Roof of a floor-standing gimbal rig; it holds the upper bearing over the turning axis. Origin on that axis, x and y along the sides.

- Four 20 mm square posts at x, y = ±230 mm, with M6 threads in their upper ends.
- A bearing housing with an 88 mm flange lies against the underside. It has four M4 threads on a 74 mm circle at 45° to the sides, and must be free to shift 0.7 mm to centre itself. Its screws come from above, with 12 mm washers under their 7 mm heads.
- A 10 mm shaft tip turns up through the middle.
- Two encoder supports above are held by M3 screws, 12 mm from the axis at 45° and 225°. They shift with the housing.
- The encoder cable goes down through a rubber grommet for a 12 mm hole.
- Side load at the bearing 50 N. Low mass matters.
- 10 a year.

The side load lies in the plane of the part, where a thin sheet is stiff, so 3 mm 5052 is enough. Every feature is a flat outline or a plain hole, and one laser program cuts them all.

The sheet is 480 mm square, to cover the posts. Load runs only from the middle to the corners and round the rim. Four windows therefore leave two 58 mm diagonals and a 45 mm border, and take out about 0.75 kg. Their corners have a 10 mm radius.

The housing's holes are 5.5 mm for M4 and the encoder's 4.4 mm for M3. Both allow at least 0.7 mm of shift before tightening. At full shift an M4 head alone would have no hold on one side of its hole; the washer still laps the sheet there by over 2 mm. The 13 mm centre hole leaves 1.5 mm round the shaft tip. The cable hole sits on a diagonal, 58 mm from the axis, where there is metal for it. The post holes are 6.6 mm.

The part in FreeCAD (millimetres):

```python
"""Top plate."""

import math
import FreeCAD as App
import Part
from FreeCAD import Vector

PLATE = 3
CLEAR = {2.5: 2.9, 3: 3.4, 4: 4.5, 5: 5.5, 6: 6.6}  # clearance holes
WIDTH, PROFILE = 480, 20
PROFILE_R = 1.5
POST_AT = (WIDTH - PROFILE) / 2
BORDER = 45
DIAGONAL = 58
WINDOW_R = 10
HUB_PCD = 74
TOP_SHIFT = 1
HOLDER_GAP = 13
HOLDER_ANGLE = 45
WIRE_HOLE = 12
WIRE_HOLE_AT = 58
SMALL_HOLES = 24


def polar(radius, *angles):
    return [(radius * math.cos(math.radians(a)), radius * math.sin(math.radians(a))) for a in angles]


def outline(points):
    corners = [Vector(x, y, 0) for x, y in points]
    return Part.Face(Part.makePolygon(corners + corners[:1]))


def round_corners(solid, radius):
    return solid.makeFillet(radius, [e for e in solid.Edges if e.BoundBox.ZLength > PLATE / 2])


def holes(diameter, points):
    return [Part.makeCylinder(diameter / 2, PLATE, Vector(x, y, 0)) for x, y in points]


HUB_HOLES = polar(HUB_PCD / 2, 45, 135, 225, 315)
HOLDER_HOLES = polar(SMALL_HOLES / 2, HOLDER_ANGLE, HOLDER_ANGLE + 180)


def plate_blank(hub_hole):
    """A square with four windows, which leave a border and two diagonals."""
    base, apex = WIDTH / 2 - BORDER, DIAGONAL / math.sqrt(2)
    window = outline([(0, apex), (base - apex, base), (apex - base, base)]).extrude(Vector(0, 0, PLATE))
    window = round_corners(window, WINDOW_R)
    windows = [window.rotated(Vector(0, 0, 0), Vector(0, 0, 1), a) for a in (0, 90, 180, 270)]
    blank = Part.makeBox(WIDTH, WIDTH, PLATE, Vector(-WIDTH / 2, -WIDTH / 2, 0))
    blank = round_corners(blank, PROFILE_R)
    return blank.cut(windows + holes(hub_hole, HUB_HOLES))


plate = plate_blank(CLEAR[4] + TOP_SHIFT)
plate = plate.cut(
    holes(HOLDER_GAP, [(0, 0)])
    + holes(CLEAR[6], [(x, y) for x in (-POST_AT, POST_AT) for y in (-POST_AT, POST_AT)])
    + holes(CLEAR[3] + TOP_SHIFT, HOLDER_HOLES)
    + holes(WIRE_HOLE, polar(WIRE_HOLE_AT, 135))
)

result = plate
Part.show(result)
```
